This is the raised operating panel on a lab washer's housing. Mains parts lie below it.

Datum: keypad plane, tilted 13° up to the rear; u across from the centre line, v up the slope, w outward. Positions are u/v in mm.

- Keypad film: 136 x 174 x 0.25, corners R12, centre 0/100.
- Pane: 107 x 70 x 1, centre −12.5/137. Display board at w −9.5, screws ±46/±37.5 about that centre.
- Key board at w −7.1, screws −50.5/41.5, −50.5/79.5, −20/70, 22/43, 38/72, 57/42, 58/100, 59.5/155.
- Plungers, 3.5 diameter: u −57, −44, −31 at v 32, 51, 70, 89; 8/40, −8/59, 8/59, 24/59, 8/78; u 51 at v 28, 57, 85, 111.5, 129, 146.5, 164.
- Housing screws: −14/44, 36/44 at w −10.5; ±45/184 at w −30.5.
- Housing roof: radius 1,250, centred 214 behind and 1,240 below 0/0.
- Housing front: leans back 1.5° and rounds into the roof at R32. The panel's lower edge lies 93 below 0/0; there the housing's front stands 3 in front of 0/0.

Keys take 6 N. Yearly need: 1,500.

Mains parts underneath call for a flame-retardant plastic, and the many seats at fixed depths call for moulding: ABS V0, with 3 mm walls. The mould opens square to the keypad, so every recess, post and hole releases without slides.

The film lies flush in a 0.25 mm recess. Below it, the pane rests on a 4 mm ledge round a 99 x 62 mm window; the ledge is the bonding face that keeps liquid out. Each plunger gets a 9.5 mm hole, 3 mm clear all round.

Drafted posts of 5 mm carry the two boards, and posts of 6.5 mm take the housing screws. All have cored pilot holes for tapping screws, so there are no inserts to fit. The key board's posts stand among the keys, which keeps the board from giving under a 6 N press.

The underside follows the housing's curve with 0.2 mm of room, so the seam stays narrow. Only behind the front's lower edge is it wider, at 0.9 mm.

CAD program (build123d, mm):

```python
"""Console."""

import math
from functools import cache
from build123d import *

WIDTH, REAR, WALL = 345, 452, 3
DECK_Z = 30
SIDE_DRAFT, DRAFT, EDGE_R = 2, 1.5, 10
CROWN_Y, CROWN_Z, CROWN_R = 390, 170, 1250  # the arc of the housing's roof
FRONT_Y = 172
FRONT_R = 32
SLOPE = 13
PANEL = Location((82, 176, 160), (SLOPE, 0, 0))
CONSOLE_W, CONSOLE_L, CONSOLE_R, CONSOLE_FOOT = 148, 197, 32, 67  # a moulding of its own; its seam lies in the step
KEYPAD_W, KEYPAD_V, KEYPAD_R, FILM, EMBOSS = 136, (13, 187), 12, 0.254, 0.6  # 10 mil film
SCREEN = (-12.5, 137)
WINDOW_R = 1.2
PANE, PANE_T, PANE_LEDGE = (107, 70), 1, 4  # bonded into the console and under the film, it seals the window
KEYS = ([(u, v, 11, 15, 1.5) for v in (89, 70, 51, 32) for u in (-57, -44, -31)]  # u, v, width, length, radius
        + [(8 + 16 * i, 59 + 19 * j, 12, 14, 1.5) for i, j in ((0, 1), (-1, 0), (0, 0), (1, 0), (0, -1))]
        + [(51, 164 - 17.5 * k, 16, 13, 1.5) for k in range(4)]
        + [(51, 85, 17, 17, 8.5), (51, 57, 17, 17, 8.5), (51, 28, 21, 21, 10.5)])
SWITCH_H = 7.3
KEY_GAP = 0.15
KEY_BOARD_TOP = EMBOSS - FILM - KEY_GAP - SWITCH_H
KEY_BOARD_SCREWS = [(-50.5, 41.5), (-50.5, 79.5), (-20, 70), (22, 43), (38, 72), (57, 42), (58, 100), (59.5, 155)]
DISPLAY_SCREWS = [(SCREEN[0] + u, SCREEN[1] + v) for u in (-46, 46) for v in (-37.5, 37.5)]
DISPLAY_SEAT = -9.5
CONSOLE_SCREWS = [(-14, 44, -10.5), (36, 44, -10.5), (-45, 184, -30.5), (45, 184, -30.5)]


def tan(degrees):
    return math.tan(math.radians(degrees))


def boss(end, d, length):
    """A drafted boss that hangs from above down to end."""
    return Solid.make_cone(d / 2, d / 2 + length * tan(0.75), length, Plane(end))


def cored(mouth, d, depth):
    """A moulded hole that narrows upward."""
    return Solid.make_cone(d / 2, d / 2 - depth * tan(0.6), depth, Plane(mouth))


def hood(x, y, drafts, radii, inset, base):
    """A body under the crown, with leaning sides and ends. x and y hold at height DECK_Z; radii round the crown's two ends."""
    with BuildPart(mode=Mode.PRIVATE) as body:
        with BuildSketch(Plane.YZ) as side:
            (a, b), top = y, CROWN_Z + 20
            Polygon(*[(p + k * (inset + (z - DECK_Z) * tan(d)), z) for p, k, d, z in
                      ((a, 1, drafts[0], base), (b, -1, drafts[1], base), (b, -1, drafts[1], top), (a, 1, drafts[0], top))], align=None)
            with Locations(Location((CROWN_Y, CROWN_Z - CROWN_R), -90)):
                Circle(CROWN_R - inset, mode=Mode.INTERSECT)
            for end, r in zip((0, -1), radii):
                if r:
                    fillet(side.vertices().filter_by(lambda v: v.Y > 100).sort_by(Axis.X)[end], r - inset)
        extrude(amount=WIDTH, both=True)
        with BuildSketch(Plane.XZ):
            Polygon(*[(p + k * (inset + (z - DECK_Z) * tan(SIDE_DRAFT)), z) for p, k, z in
                      ((x[0], 1, base - 1), (x[1], -1, base - 1), (x[1], -1, top), (x[0], 1, top))], align=None)
        extrude(amount=2 * REAR, both=True, mode=Mode.INTERSECT)
    return body.part


def in_panel(shape):
    return PANEL.inverse() * shape


@cache
def console_body(inset=0.0):
    with BuildPart(mode=Mode.PRIVATE) as body:
        with BuildSketch(Plane.YZ) as side:
            Polygon((-29.5, -100), (CONSOLE_L + 50, -100), (CONSOLE_L, 0), (-13, 0), align=None)
            fillet(side.vertices().group_by(Axis.Y)[-1].sort_by(Axis.X)[0], CONSOLE_R)
            fillet(side.vertices().group_by(Axis.Y)[-1].sort_by(Axis.X)[-1], 10)
            if inset:
                offset(amount=-inset)
        extrude(amount=CONSOLE_W, both=True)
        with BuildSketch(Plane.XZ):
            Polygon(*[(k * (CONSOLE_W / 2 - inset - z * tan(1)), z) for k, z in ((-1, -110), (1, -110), (1, 5), (-1, 5))], align=None)
        extrude(amount=300, both=True, mode=Mode.INTERSECT)
        fillet([e for end in (0, -1) for e in body.faces().sort_by(Axis.X)[end].edges() if e.center().Z > -90], 4 - inset)
    return body.part


@cache
def under_console():
    """The housing with 0.2 of room round it, and all that lies below the console's lower edge."""
    with BuildPart(mode=Mode.PRIVATE) as under:
        with BuildSketch(Plane.XZ.offset(-FRONT_Y - 10)):
            with Locations((PANEL.position.X, CONSOLE_FOOT + EDGE_R - 1)):
                Rectangle(2 * WIDTH, 200, align=(Align.CENTER, Align.MAX))
            with Locations((PANEL.position.X, CONSOLE_FOOT)):
                RectangleRounded(CONSOLE_W + 3, 50, EDGE_R, align=(Align.CENTER, Align.MIN), mode=Mode.SUBTRACT)
        extrude(amount=150)
        add(hood((-WIDTH, WIDTH), (FRONT_Y, REAR + 100), (DRAFT, 0), (FRONT_R, 0), -0.2, -100))
    return in_panel(under.part)


def keypad_outline(grow=0.0):
    with BuildSketch(mode=Mode.PRIVATE) as outline:
        with Locations((0, sum(KEYPAD_V) / 2)):
            RectangleRounded(KEYPAD_W + 2 * grow, KEYPAD_V[1] - KEYPAD_V[0] + 2 * grow, KEYPAD_R + grow)
    return outline.sketch


posts = ([(p, 6.5, 2.4, 8) for p in CONSOLE_SCREWS] + [((*p, KEY_BOARD_TOP), 5, 1.8, 5.5) for p in KEY_BOARD_SCREWS]
         + [((*p, DISPLAY_SEAT), 5, 1.8, 6.5) for p in DISPLAY_SCREWS])  # end, diameter, pilot hole and its depth
with BuildPart() as console:
    add(console_body())
    add([console_body(WALL), under_console()], mode=Mode.SUBTRACT)
    add([boss(p, d, -p[2] - 1) for p, d, _, _ in posts])
    add([cored(p, hole, depth) for p, _, hole, depth in posts], mode=Mode.SUBTRACT)
    extrude(keypad_outline(0.2), amount=-FILM, mode=Mode.SUBTRACT)
    with BuildSketch():
        with Locations(SCREEN):
            RectangleRounded(PANE[0] - 2 * PANE_LEDGE, PANE[1] - 2 * PANE_LEDGE, WINDOW_R)
        with Locations(*[k[:2] for k in KEYS]):
            Circle(4.75)
    extrude(amount=-WALL, mode=Mode.SUBTRACT)
    with BuildSketch(Plane((*SCREEN, 0))):
        RectangleRounded(PANE[0] + 0.4, PANE[1] + 0.4, WINDOW_R)
    extrude(amount=-FILM - PANE_T, mode=Mode.SUBTRACT)

result = console.part
```
